This is the body of a folding six-rotor spray drone, used in damp and pesticide, 10,000 a year. From its plan centre (x right, y forward) and underside, side arms meet it at x ±135, y ±203, heading 19° off x, 80 mm up in front and 44 behind; nose and tail arms at y ±286, 80 and 47 up; each brings up to 97 N m through M5 bolts on 68 × 50 mm, round a 25 mm cable way. It also carries leg sockets (x ±150, y 72 and −102, 30 up, M4 on 44 × 30), a lift-out tank (226 × 184 mm, its sides 1.3 mm further in at 62 mm before and behind its middle, 157 N, y 12) and battery (224 × 90, y −133), circuit-board mounts 13 up, covers 118 up in front and 83 behind, side lids 58 up, on which the tank rests, a pump box (x ±114, y 126 and 200), a nose camera (60 pitch, 23 up) and side clips (y −143, 28 and 40 up). Inside each end an aluminium strut, held by one upper bolt of each side arm, takes the push of the two roots, which the rotors' thrust tips toward each other.

Damp rules out nylon, which softens and swells, so the frame is PBT-GF30. At 10,000 a year one injection mould pays for all the posts, ribs and screw bosses.

The shape is a tray round an open bay of 232 × 290 mm, through which tank and battery pass. A 4 mm partition separates them. Outer walls are 4 mm, bay walls and floor 3 mm, with 1° of draft. Screw ears and bosses let covers close both ends into boxes, which stiffens it in twist.

Guide ribs leave the tank 1 mm of play on each side and the battery 0.3 mm. Their tops are sloped to lead both in.

Behind each arm and leg, gusseted cradles hold a metal nut plate, so that the bolts don't pull on plastic threads. The bolt holes are 8 and 7 mm wide, which leaves room for metal sleeves against the bolts' squeeze. Wall holes point in many directions, so they are drilled in one fixture.

The part in CadQuery (millimetres):

```python
"""Centre frame. x is to its right, y forward, z up from the ground; its underside lies at z = 480."""

import math
import cadquery as cq

DRAFT = 1
SLOPE = math.tan(math.radians(DRAFT))
SIDES = (-1, 1)
FRAME_FLOOR, FRAME_WALL, BAY_WALL, FLOOR_WALL = 480, 4, 3, 3
FLOOR_TOP = FRAME_FLOOR + FLOOR_WALL
REAR_TOP, RAIL_TOP, FRONT_TOP = 563, 538, 598
RIM = [(-80, REAR_TOP), (-58, RAIL_TOP), (78, RAIL_TOP), (106, FRONT_TOP)]  # y, z where the rim turns
FRAME_HALF, FRAME_NOSE, NOSE_HALF, FRAME_CORNER = 150, 286, 60, 8
SWEEP = 19  # of the side arms
FACET, FACET_RUN = (135, 203), 48  # where a side arm's axis meets the wall; the facet's length beyond it
BAY_HALF, BAY_REAR, BAY_FRONT, PARTITION_Y, PARTITION_Z = 116, -182, 108, -84, 500
FRONT_EARS = [(s * x, y) for s in SIDES for x, y in ((155.5, 113), (155.5, 154), (116, 257.4), (50, 291.5))]
REAR_EARS = [(s * x, y) for s in SIDES for x, y in ((155, -95), (155, -156), (116, -256.5), (50, -291))]
FRONT_BOSSES = [(x, BAY_FRONT + 3.5) for x in (-104, -52, 0, 52, 104)]
REAR_BOSSES = [(x, BAY_REAR - 4) for x in (-96, -42, 42, 96)]
BOSS_D = 11
LID_EARS = [(155, -42), (155, 25)]
GUIDE_WIDE, GUIDE_LEAD, TANK_PLAY, BATTERY_PLAY = 4, 10, 1, 0.3  # ribs in the bays
ROOT_LIMITER, LEG_LIMITER = (5.3, 8), (4.3, 7)  # sleeves that keep the bolts' squeeze off the plastic
BOARD_Z = 493
POWER_BOARD_Y = -226
POWER_HOLES = [(s * x, y) for s in SIDES for x, y in ((74, -26), (74, 26), (20, 4))]
SPRAY_BOARD_Y = 145
SPRAY_HOLES = [(s * 57, y) for s in SIDES for y in (-21, 21)]
FLIGHT_BOARD_Y = 228
FLIGHT_HOLES = [(s * 50, y) for s in SIDES for y in (-26, 26)]
MODULE_X = 90
MODULE_Y = 141
MODULE_PITCH = 48
CAMERA_Z, CAMERA_PITCH = 503, 60
FLANGE_BOLTS = (68, 50)
ROOT_PLATE = (80, 62)
ROOT_PLATE_T = 6.35
CABLE_HOLE = 25
LEG_YS = (72, -102)
LEG_FLANGE_Z = 510
LEG_BOLTS = (44, 30)
LEG_PLATE = (56, 42)
LEG_PLATE_T = 4.76
CLIP_Y = -143
CLIP_BOLTS = (520, 508)
TANK_Y = 12
TANK_HALF = 113
TANK_DEEP = 184
BATTERY = (224, 90)
BATTERY_Y = -133
HOUSING_EARS = [(s * 114, y) for s in SIDES for y in (126, 200)]
PUMP_XS = (-75, -25, 25, 75)
PUMP_Y = 182
ARMS = [  # heading, height of its root on the frame
    (90, 560),  # nose
    (180 - SWEEP, 560),  # front left
    (180 + SWEEP, 524),  # rear left
    (270, 527),  # tail
    (-SWEEP, 524),  # rear right
    (SWEEP, 560),  # front right
]


def on_wall(x, y, z, heading):
    """A place on the frame's drafted outer wall, with its x axis pointing out of it."""
    return cq.Location((x, y, z), (0, 0, 1), heading) * cq.Location(((z - FRONT_TOP) * SLOPE, 0, 0), (0, 1, 0), DRAFT)


def arm_wall(heading, wall_z):
    turn = math.radians(heading)
    x, y = FACET if heading % 90 else (0, FRAME_NOSE)
    return on_wall(math.copysign(x, math.cos(turn)), math.copysign(y, math.sin(turn)), wall_z, heading)


def corners(size):
    return [(a * size[0] / 2, b * size[1] / 2) for a in SIDES for b in SIDES]


LEG_WALLS = [on_wall(s * FRAME_HALF, y, LEG_FLANGE_Z, 90 - 90 * s) for s in SIDES for y in LEG_YS]
CLIP_WALLS = [on_wall(s * FRAME_HALF, CLIP_Y, CLIP_BOLTS[0], 90 - 90 * s) for s in SIDES]
CLIP_SCREWS = [wall * cq.Location((0, 0, z - CLIP_BOLTS[0])) for wall in CLIP_WALLS for z in CLIP_BOLTS]
CAMERA_AT = on_wall(0, FRAME_NOSE, CAMERA_Z, 90)
FRAME_HOLES = [
    *[(arm_wall(*arm), CABLE_HOLE) for arm in ARMS],
    *[(arm_wall(*arm) * cq.Location((0, y, z)), ROOT_LIMITER[1]) for arm in ARMS for y, z in corners(FLANGE_BOLTS)],
    *[(wall * cq.Location((0, y, z)), LEG_LIMITER[1]) for wall in LEG_WALLS for y, z in corners(LEG_BOLTS)],
    *[(place, 4.5) for place in CLIP_SCREWS],
    *[(CAMERA_AT * cq.Location((0, s * CAMERA_PITCH / 2, 0)), 4.5) for s in SIDES],
    (CAMERA_AT * cq.Location((0, 0, 6)), 12),
]


def together(shapes):
    """Several bodies on one stack, to be joined or cut at once."""
    return cq.Workplane("XY").newObject(shapes)


def drafted(sketch, z0, z1, angle=DRAFT):
    """The sketch at z0, extruded to z1 and narrowing on the way."""
    body = cq.Workplane("XY").placeSketch(sketch).extrude(abs(z1 - z0), taper=angle)
    if z1 < z0:
        body = body.mirror("XY")
    return body.translate((0, 0, z0)).solids().val()


def pegs(places, d, z0, z1, angle=DRAFT):
    """Round bosses or core pins, d across at z0 and narrowing toward z1."""
    high = abs(z1 - z0)
    tip = d / 2 - high * math.tan(math.radians(angle))
    peg = cq.Solid.makeCone(d / 2, tip, high) if angle else cq.Solid.makeCylinder(d / 2, high)
    return [peg.moved(cq.Plane((x, y, z0), (0.6, 0.8, 0), (0, 0, z1 - z0)).location) for x, y in places]


def oblong(size, radius=0, at=(0, 0)):
    sketch = cq.Sketch().push([at]).rect(*size).reset()
    return sketch.vertices().fillet(radius).reset() if radius else sketch


def slot(a, b, width):
    middle = ((a[0] + b[0]) / 2, (a[1] + b[1]) / 2, 0)
    turn = math.degrees(math.atan2(b[1] - a[1], b[0] - a[0]))
    return cq.Sketch().face(cq.Workplane("XY", origin=middle).slot2D(math.dist(a, b) + width, width, turn).val())


def ribs(lines, thick, z0, z1, angle=DRAFT):
    """Straight ribs from a to b, thick at their root z0."""
    made = []
    for a, b in lines:
        turn = math.degrees(math.atan2(b[1] - a[1], b[0] - a[0]))
        place = cq.Location(((a[0] + b[0]) / 2, (a[1] + b[1]) / 2, 0), (0, 0, 1), turn)
        made.append(drafted(oblong((math.dist(a, b), thick)), z0, z1, angle).moved(place))
    return made


def frame_corners():
    """The front half of the frame's plan, from right to left."""
    sin, cos = math.sin(math.radians(SWEEP)), math.cos(math.radians(SWEEP))
    right = [(FRAME_HALF, FACET[1] - (FRAME_HALF - FACET[0]) * cos / sin), (FACET[0] - FACET_RUN * sin, FACET[1] + FACET_RUN * cos), (NOSE_HALF, FRAME_NOSE)]
    return right + [(-x, y) for x, y in right[::-1]]


def frame_plan(inset=0):
    points = frame_corners() + [(-x, -y) for x, y in frame_corners()]
    wire = cq.Wire.makePolygon([cq.Vector(x, y, 0) for x, y in points], close=True)
    if inset:
        wire = wire.offset2D(-inset, "intersection")[0]
    return cq.Sketch().face(wire).vertices().fillet(FRAME_CORNER - inset).reset()


def bay_plan(grow=0):
    return oblong((2 * (BAY_HALF + grow), BAY_FRONT - BAY_REAR + 2 * grow), 10 + grow, (0, (BAY_FRONT + BAY_REAR) / 2))


def ear(x, y, wide):
    """A screw ear that reaches back into the frame's wall."""
    u, v = (8, 0) if abs(x) > FRAME_HALF else (0, 8) if abs(y) > FRAME_NOSE else (4.3, 6.8)
    return slot((x, y), (x - math.copysign(u, x), y - math.copysign(v, y)), wide)


def plate_cradle(wall, size, thick, gusset, top):
    """A nut plate drops into two forks between two gussets, which stiffen the wall down to the floor."""
    floor, sill = FLOOR_TOP - 1 - wall.toTuple()[0][2], -size[1] / 2 - 0.1
    side = (
        cq.Workplane("XZ")
        .polyline([(4, floor), (-gusset, floor), (-0.75 * gusset, sill), (-5, top), (4, top)])
        .close()
        .extrude(size[0], both=True)
    )
    gussets = ribs([((3, s * (size[0] / 2 + 2)), (-gusset - 2, s * (size[0] / 2 + 2))) for s in SIDES], 3.6, floor, top, 0.55)
    cradle = together(gussets).combine().intersect(side)
    for start, high in ((3, sill), (-thick - 0.7, sill + 8)):
        forks = ribs([((start, s * size[0] / 4), (-thick - 6, s * size[0] / 4)) for s in SIDES], 2.6, floor, high, 0.55)
        cradle = cradle.union(together(forks))
    return cradle.val().moved(wall * cq.Location((0, 0, 0), (0, 1, 0), -DRAFT) * cq.Location((-FRAME_WALL, 0, 0)))


def bay_guides():
    """For each guide rib: its crest with x into the bay, how far it stands off the wall at the rim, its top and its bottom."""
    def lean(z):
        return (z - FRAME_FLOOR) * SLOPE

    tank_x, tank_y = TANK_HALF - 1.3 + TANK_PLAY, TANK_DEEP / 2 + TANK_PLAY
    pack_x, pack_y = (length / 2 + BATTERY_PLAY for length in BATTERY)
    guides = []
    for s in SIDES:
        for x, ys, top in ((tank_x, (TANK_Y - 62, TANK_Y + 62), RAIL_TOP), (pack_x, (BATTERY_Y - 28, BATTERY_Y + 28), REAR_TOP)):
            guides += [(cq.Location((s * x, y, 0), (0, 0, 1), 90 + 90 * s), BAY_HALF - lean(top) - x, top, FRAME_FLOOR) for y in ys]
        for y, wall, top, bottom in ((TANK_Y + tank_y, BAY_FRONT - lean(FRONT_TOP), FRONT_TOP, FRAME_FLOOR), (TANK_Y - tank_y, PARTITION_Y + 2, REAR_TOP, PARTITION_Z),
                                     (BATTERY_Y + pack_y, PARTITION_Y - 2, REAR_TOP, PARTITION_Z), (BATTERY_Y - pack_y, BAY_REAR + lean(REAR_TOP), REAR_TOP, FRAME_FLOOR)):
            guides.append((cq.Location((s * 78, y, 0), (0, 0, 1), math.copysign(90, y - wall)), abs(y - wall), top, bottom))
    return guides


def guide_rib(place, stand, top, bottom):
    plan, crest = oblong((stand + 3.5, GUIDE_WIDE), at=(-(stand + 3.5) / 2, 0)), top - GUIDE_LEAD
    lead_in = cq.Workplane(cq.Plane((0, 0, crest), (0, 1, 0), (GUIDE_LEAD - 0.5, 0, stand))).rect(60, 60).extrude(30)
    rib = (
        cq.Workplane(obj=drafted(plan, crest, bottom, 0.55))
        .union(drafted(plan, crest, top - 0.2, 0.55))
        .cut(lead_in)
    )
    return rib.val().moved(place)


POWER_POSTS = [(x, POWER_BOARD_Y + y) for x, y in POWER_HOLES]
SPRAY_POSTS = [(x, SPRAY_BOARD_Y + y) for x, y in SPRAY_HOLES]
FLIGHT_POSTS = [(x, FLIGHT_BOARD_Y + y) for x, y in FLIGHT_HOLES]
MODULE_POSTS = [(s * MODULE_X, MODULE_Y + t * MODULE_PITCH / 2) for s in SIDES for t in SIDES]
PUMP_HOLES, SENSOR_HOLE, RADAR_HOLE = [(x, PUMP_Y) for x in PUMP_XS], (0, PUMP_Y), (132, 140)  # for leads
FLOOR_HOLES = [*PUMP_HOLES, SENSOR_HOLE, RADAR_HOLE]

bosses = [(FRONT_BOSSES, FRONT_TOP), (REAR_BOSSES, REAR_TOP)]
ears = [(FRONT_EARS, FRONT_TOP), (REAR_EARS, REAR_TOP), ([(s * x, y) for s in SIDES for x, y in LID_EARS], RAIL_TOP)]

across = [((-160, y), (160, y)) for y in (-252, -226, -200, 124, 166, 202, 228, 254)]
along = [((x, y0), (x, y1)) for x in (-90, -50, 50, 90) for y0, y1 in ((-300, BAY_REAR), (BAY_FRONT, 300))]
room = (
    cq.Workplane(obj=drafted(frame_plan(FRAME_WALL), FRONT_TOP, FLOOR_TOP))
    .cut(drafted(bay_plan(BAY_WALL), FRAME_FLOOR, FRONT_TOP + 1))
    .cut(together(ribs(across + along, 2.4, FLOOR_TOP - 1, FLOOR_TOP + 6)))  # floor ribs
    .cut(together(pegs(POWER_POSTS + SPRAY_POSTS + MODULE_POSTS + FLIGHT_POSTS, 7.4, FLOOR_TOP - 1, BOARD_Z)))
    .cut(together(pegs(HOUSING_EARS, 8, FLOOR_TOP - 1, FRAME_FLOOR + 14)))
    .cut(together([plate_cradle(arm_wall(heading, wall_z), ROOT_PLATE, ROOT_PLATE_T, 20 if wall_z > RAIL_TOP else 10, ROOT_PLATE[1] / 2) for heading, wall_z in ARMS]))
    .cut(together([plate_cradle(wall, LEG_PLATE, LEG_PLATE_T, 8, -8) for wall in LEG_WALLS]))
    .cut(together([boss for places, top in bosses for boss in pegs(places, BOSS_D, top + 1, FLOOR_TOP - 1, -0.55)]))
)

lugs = [lug for places, top in ears for x, y in places for lug in [drafted(ear(x, y, 3.2), top, top - 14)] + pegs([(x, y)], 7.6, top, top - 14.5)]
flutes = [drafted(slot((x, y), (x, 0.9 * y), 6.4), FRAME_FLOOR, top - 15, 0.55) for places, top in bosses for x, y in places]
above_rim = (
    cq.Workplane("YZ")
    .polyline([(-300, REAR_TOP), *RIM, (RIM[-1][0], 620), (-300, 620)])
    .close()
    .extrude(200, both=True)
)
frame = (
    cq.Workplane(obj=drafted(frame_plan(), FRONT_TOP, FRAME_FLOOR))
    .faces("<Z")
    .edges()
    .fillet(3)
    .union(together(lugs))
    .cut(drafted(bay_plan(), FRAME_FLOOR, FRONT_TOP + 1))
    .cut(together(flutes))  # they core the bosses
    .union(together([guide_rib(*guide) for guide in bay_guides()]))
    .cut(room)
    .union(together(ribs([((-BAY_HALF - 1, PARTITION_Y), (BAY_HALF + 1, PARTITION_Y))], 4, REAR_TOP, PARTITION_Z, 0.6)))
    .cut(above_rim)
    .cut(together([hole for places, top in ears + bosses for hole in pegs(places, 2.9, top, top - 12, 0.5)]))
    .cut(together(pegs(POWER_POSTS + SPRAY_POSTS + MODULE_POSTS, 2.4, BOARD_Z, FLOOR_TOP, 0.5)))
    .cut(together(pegs(FLIGHT_POSTS, 4, BOARD_Z, BOARD_Z - 8, 0)))
    .cut(together(pegs(HOUSING_EARS, 2.9, FRAME_FLOOR, FRAME_FLOOR + 12, 0.5)))
    .cut(together(pegs(FLOOR_HOLES, 12, FRAME_FLOOR, FLOOR_TOP, 0)))
)

outward = cq.Plane.named("YZ").location
frame = frame.cut(together([pegs([(0, 0)], d, 1, -FRAME_WALL - 1, 0)[0].moved(place * outward) for place, d in FRAME_HOLES]))

result = frame
```
